A robot arm stands on a welded riser, and this part is the riser's upper end. It is welded to a 400 mm square box tube with 10 mm walls and to eight 12 mm ribs that stand 72 mm out from its sides, and carries the arm's 580 mm square sole. From the arm's axis, the sole has eight 22 mm holes for M20 at (±255, ±215) and (±215, ±255). It also has a 12 H7 hole at (−268, −160) for a round pin, and a 12.1 H7 hole at (−268, 160) for a diamond pin whose shank is 6 mm thick and 9 long. Eight M20 cap screws with 30 mm heads hold the riser's foot from above, at every (0 or ±255, 0 or ±255) except the centre. The arm tilts the joint with 12 kNm. 100 a year are needed.

The part must be a flat, located seat that still lets a driver reach the foot's screws. I laser-cut it from 25 mm S235 and face it to 23 mm after welding, since the weld pulls it out of flat. It is 580 mm square, like the sole.

The arm's eight M20 threads go right through. With the arm pointing along a diagonal, the outermost screw sees 12,000,000 × 332 / 445,000 = 9.0 kN from the tilt. Eight plain 32 mm holes pass the foot's 30 mm heads, and 14 mm of plate remains between such a hole and the nearest thread.

The pin holes are blind and reamed after facing: 12 mm wide and 14 deep, and 6 mm wide and 10 deep. A 340 mm window inside the tube saves 20.6 kg and leaves a 20 mm ledge within the wall. Four 6.6 mm holes take screws that hold one half while the other is milled. The cut edges are broken by 0.3 mm.

CAD program (build123d, mm):

```python
"""Riser top."""

import math
from collections import namedtuple
from build123d import *

X, Y, Z, ORIGIN = Vector(1, 0, 0), Vector(0, 1, 0), Vector(0, 0, 1), Vector(0, 0, 0)
SIDES = (-1, 1)
SHOULDER_H, SKIM = 5, 2  # depth of the seats of rails, rack and blocks; of those of the riser
SEAT_STOCK, RELIEF_W, RELIEF_DEPTH = 0.4, 4, 0.5  # left on the seats of rails and rack for the grinder; groove at the foot of their shoulders
RISER_SIDE = 580
RISER_T = 23
RISER_SCREWS = [(255 * a, 255 * b) for a in (-1, 0, 1) for b in (-1, 0, 1) if a or b]
BASE_SCREWS = [(u * a, v * b) for u, v in ((255, 215), (215, 255)) for a in SIDES for b in SIDES]
BASE_DOWEL, BASE_DIAMOND = (Vector(-268, 160 * b) for b in SIDES)  # a round pin places the arm and a diamond pin clocks it
DIAMOND_SHANK_D = 6
DIAMOND_SHANK = 9
SPOT_D = 22
KEYS = {15: (5, 3, 2, 21), 22: (6, 3.5, 2.5, 32), 30: (8, 3, 2, 22), 35: (10, 5, 3, 56), 40: (12, 5, 3, 70), 45: (8, 3, 2, 22)}
PITCH = {3: 0.5, 4: 0.7, 5: 0.8, 6: 1, 8: 1.25, 10: 1.5, 12: 1.75, 16: 2, 20: 2.5}
CLEAR = {3: 3.4, 4: 4.5, 5: 5.5, 6: 6.6, 8: 9, 10: 11, 12: 13.5, 16: 17.5, 20: 22}
GROOVES = {15: (14.3, 1.1), 35: (33, 1.6)}  # DIN 471 by shaft: diameter and width
LEAD_IN = 0.5
EDGE_BREAK = 0.3  # on the cut edges of plates and covers that are too large to tumble


def outline(corners, inset=0):
    """A closed line through corners (u, v, radius), anticlockwise, drawn in by inset."""
    spots, bends = [Vector(c[0], c[1]) for c in corners], []
    for k, spot in enumerate(spots):
        a, b = (spot - spots[k - 1]).normalized(), (spots[(k + 1) % len(spots)] - spot).normalized()
        spot += Z.cross(a + b) * (inset / (1 + a.dot(b)))
        turn = math.atan2(a.cross(b).Z, a.dot(b))
        radius = max(corners[k][2] - math.copysign(1, turn) * inset, 1) if len(corners[k]) > 2 and corners[k][2] else 0
        leg = radius * math.tan(abs(turn) / 2)
        bends.append((spot - a * leg, spot + (b - a).normalized() * radius * (1 / math.cos(turn / 2) - 1), spot + b * leg) if radius else (spot,))
    edges = []
    for k, bend in enumerate(bends):
        edges += [Edge.make_line(bends[k - 1][-1], bend[0])] if (bends[k - 1][-1] - bend[0]).length > 1e-6 else []
        edges += [Edge.make_three_point_arc(*bend)] if len(bend) > 1 else []
    return Wire(edges)


def rect(u0, u1, v0, v1, radius=0):
    return [(u0, v0, radius), (u1, v0, radius), (u1, v1, radius), (u0, v1, radius)]


def centred(width, height, radius=0):
    return rect(-width / 2, width / 2, -height / 2, height / 2, radius)


def across(axis, at):
    """The sketch plane across an axis: (x, y) across Z, (x, z) across Y, (y, z) across X."""
    return Plane.XY.offset(at) if axis == Z else Plane.XZ.offset(-at) if axis == Y else Plane.YZ.offset(at)


def facing(at, way, key=None):
    return Plane(Vector(at), x_dir=key if key is not None else Y if abs(way.X) > 0.9 else X, z_dir=way)


def slab(corners, axis, start, end, draft=0, edge=0):
    """An outline extruded along an axis, with draft and a rounded edge at its end."""
    first = across(axis, start) * outline(corners)
    if draft:
        solid = Solid.make_loft([first, across(axis, end) * outline(corners, abs(end - start) * math.tan(math.radians(draft)))], ruled=True)
    else:
        solid = Solid.extrude(Face(first), axis * (end - start))
    return solid.fillet(edge, [e for e in solid.edges() if abs(e.center().dot(axis) - end) < 1e-4]) if edge else solid


def spun(corners, way=Z, at=ORIGIN):
    """Corners (radius, height, rounding) revolved about way."""
    side = facing(at, way).x_dir
    return Solid.revolve(Plane(Vector(at), x_dir=side, z_dir=side.cross(way)) * Face(outline(corners)), 360, Axis(Vector(at), way))


def rod(d, start, end, way=Z, at=ORIGIN):
    return Solid.make_cylinder(d / 2, end - start, facing(Vector(at) + way * start, way))


Faced = namedtuple("Faced", "at way size hole boss", defaults=(0, 0))  # size: a diameter, or (length, width)
Backed = namedtuple("Backed", "at way d hub")  # the hidden face of a flange
Rebated = namedtuple("Rebated", "at way length width")  # a seat along X, with its shoulder on the +Y side; at: the middle of the corner
Flanked = namedtuple("Flanked", "at way out length height")  # a wall that the side of the cutter makes; at: the middle of its foot; out: the way it faces
Spotted = namedtuple("Spotted", "spots way d", defaults=(SPOT_D,))  # the faced tops of cast bosses
Bored = namedtuple("Bored", "at way d depth cored", defaults=(0,))
Drilled = namedtuple("Drilled", "spots way d depth head", defaults=(None,))  # head: diameter and depth of a counterbore
Tapped = namedtuple("Tapped", "spots way d depth through pitch", defaults=(False, None))
Reamed = namedtuple("Reamed", "spots way d depth through", defaults=(False,))
Keyseat = namedtuple("Keyseat", "shaft at")
Grooved = namedtuple("Grooved", "shaft at")
Recessed = namedtuple("Recessed", "d width at")  # a groove in a bore
Channelled = namedtuple("Channelled", "at way d width depth")  # a groove in a face; d: its outer wall
FACED_OFF, FACE_CORNER = 12, 25


def tools(cut):
    """What a feature takes away."""
    if isinstance(cut, Keyseat):
        width, depth, _, length = KEYS[cut.shaft]
        return [slab(rect(-width / 2, width / 2, cut.at - length / 2, cut.at + length / 2, width / 2), X, cut.shaft / 2 - depth, cut.shaft)]
    if isinstance(cut, Grooved):
        d, width = GROOVES[cut.shaft]
        return [spun(rect(d / 2, cut.shaft / 2 + 1, cut.at, cut.at + width))]
    if isinstance(cut, Recessed):
        return [rod(cut.d, cut.at, cut.at + cut.width)]
    if isinstance(cut, Channelled):
        return [spun(rect(cut.d / 2 - cut.width, cut.d / 2, -cut.depth, 1), cut.way, cut.at)]
    if isinstance(cut, Faced) and isinstance(cut.size, tuple):
        return [facing(cut.at, cut.way) * slab(centred(*cut.size, FACE_CORNER), Z, 0, FACED_OFF)]
    if isinstance(cut, Faced):
        return [spun(rect(cut.boss / 2, cut.size / 2, 0, FACED_OFF), cut.way, cut.at)]
    if isinstance(cut, Rebated):
        side = [(-cut.width, 0), (-SEAT_STOCK - RELIEF_W, 0), (-SEAT_STOCK - RELIEF_W, -RELIEF_DEPTH), (-SEAT_STOCK, -RELIEF_DEPTH), (-SEAT_STOCK, 0), (0, 0), (0, SHOULDER_H), (-cut.width, SHOULDER_H)]
        return [facing(cut.at, cut.way) * slab(side, X, -cut.length / 2, cut.length / 2)]
    if isinstance(cut, Flanked):
        return [facing(cut.at, cut.way, cut.out) * slab(rect(0, FACED_OFF, -cut.length / 2, cut.length / 2), Z, 0, cut.height + 1)]
    if isinstance(cut, Backed):
        return [spun(rect(cut.hub / 2, cut.d / 2, -FACED_OFF, 0), cut.way, cut.at)]
    if isinstance(cut, Spotted):
        return [rod(cut.d, 0, FACED_OFF, cut.way, spot) for spot in cut.spots]
    r = cut.d / 2
    if isinstance(cut, Bored):
        return [spun([(0, -cut.depth), (r, -cut.depth), (r, -LEAD_IN), (r + LEAD_IN + 0.2, 0.2), (0, 0.2)], cut.way, cut.at)]
    side = [(0, -cut.depth - 1), (r, -cut.depth - 1), (r, 1), (0, 1)]
    if isinstance(cut, Drilled) and cut.head:
        side[2:] = [(r, -cut.head[1]), (cut.head[0] / 2, -cut.head[1]), (cut.head[0] / 2, 1), (0, 1)]
    elif isinstance(cut, Tapped) and not cut.through:
        pitch = cut.pitch or PITCH[cut.d]
        core, floor = r - pitch / 2, -cut.depth - 2 * pitch
        side[:2] = [(0, floor - 0.36 * core), (core, floor), (core, -cut.depth), (r, -cut.depth)]
    elif isinstance(cut, Reamed) and not cut.through:
        side[:2] = [(0, -cut.depth - 1 - 0.6 * r), (r - 0.1, -cut.depth - 1), (r - 0.1, -cut.depth - 0.5), (r, -cut.depth - 0.5)]
    return [spun(side, cut.way, spot) for spot in cut.spots]


def machine(cuts):
    if cuts:
        add([tool for cut in cuts.values() for tool in tools(cut)], mode=Mode.SUBTRACT)


def riser_face(at, way):
    """Each half is milled while two tooling screws hold the other"""
    return {name: cut for side, b in zip(("near", "far"), SIDES) for name, cut in {
        side + " half": Faced(at + Y * b * RISER_SIDE / 4, way, (RISER_SIDE + 40, RISER_SIDE / 2 + 40)),
        side + " tooling": Drilled([(120 * a, -250 * b, RISER_T + SKIM * (way == Z)) for a in SIDES], Z, CLEAR[6], RISER_T + SKIM)}.items()}


RISER_TOP_CUTS = {**riser_face(Z * RISER_T, Z),
                  "arm": Tapped([(x, y, RISER_T) for x, y in BASE_SCREWS], Z, 20, RISER_T, True),
                  "dowel": Reamed([BASE_DOWEL + Z * RISER_T], Z, 12, 14),
                  "diamond pin": Reamed([BASE_DIAMOND + Z * RISER_T], Z, DIAMOND_SHANK_D, DIAMOND_SHANK + 1)}
corners = centred(RISER_SIDE, RISER_SIDE, 10)
thickness = RISER_T
holes = [(x, y, 32) for x, y in RISER_SCREWS]
windows = [centred(340, 340, 40)]
cuts = RISER_TOP_CUTS
dressed = True

with BuildPart() as part:
    with BuildSketch():
        add(Face(outline(corners)))
        for x, y, d in holes:
            with Locations((x, y)):
                Circle(d / 2, mode=Mode.SUBTRACT)
        for window in windows:
            add(Face(outline(window)), mode=Mode.SUBTRACT)
    extrude(amount=thickness, dir=Z)
    if dressed:
        chamfer(part.faces().filter_by(Plane.XY).edges(), EDGE_BREAK)
    machine(cuts)

result = part.part
```
